A fabric band, 62 mm wide and 1.5 mm thick, holds an exoskeleton's foot frame to the wearer's boot. Its outer end is screwed flat against a metal ear by four M4 button-head screws, on a pattern 36 mm across the band and 16 mm along it. This piece lies under the screw heads and spreads their grip, so that the fabric doesn't tear at its holes. In each step the band lifts about 2 kg of leg frame, some 60 N at 3 g. Brush, rock and mud scrape past it on the outside of the foot. The band wears out and is changed in the field. Make 400 a year.

Four screw heads alone would press on small rings of fabric. A plate of 48 × 28 mm joins them and grips the band over more than 1,200 mm², so friction carries much of the 60 N before the holes do.

I cut it from 1 mm 7075 sheet. Between screws 36 mm apart it bows a little, as any aluminium of that thickness would, and grips hardest near the screws; but this alloy is strong enough to spring back flat, where a soft one could stay bent. The thin plate adds little for brush to catch on. The laser makes outline and holes in one pass. Each 4.5 mm hole is centred 6 mm from the nearest edges, and the corners are rounded at 5 mm so that they don't dig into the fabric. Round corners alone wouldn't save the band, for the laser leaves square edges with a burr that would cut it. Tumbling therefore takes off the burr and rounds all edges, the holes' too, by about 0.2 mm. The piece is symmetrical and fits either foot.

The part in CadQuery (millimetres):

```python
"""Outer instep clamp."""

import cadquery as cq

SKIN = 1
CLEAR = {4: 4.5, 5: 5.5, 8: 9}               # clearance holes
EDGE_ROUND = 0.2                             # by tumbling, so that no edge cuts the band
INSTEP_SCREWS = [(w, v) for v in (10, 26) for w in (-18, 18)]      # across the band, along it

width, length, corner = 48, 28, 5
d = CLEAR[4]
t = SKIN
middle = [sum(v) / len(INSTEP_SCREWS) for v in zip(*INSTEP_SCREWS)]

holes = cq.Workplane("XY").pushPoints(INSTEP_SCREWS).circle(d / 2).extrude(t)

result = (
    cq.Workplane("XY", origin=(*middle, 0))
    .rect(width, length)
    .extrude(t)
    .edges("|Z")
    .fillet(corner)
    .cut(holes)
    .faces("|Z")
    .edges()
    .fillet(EDGE_ROUND)      # outline and holes, on both faces
)
```
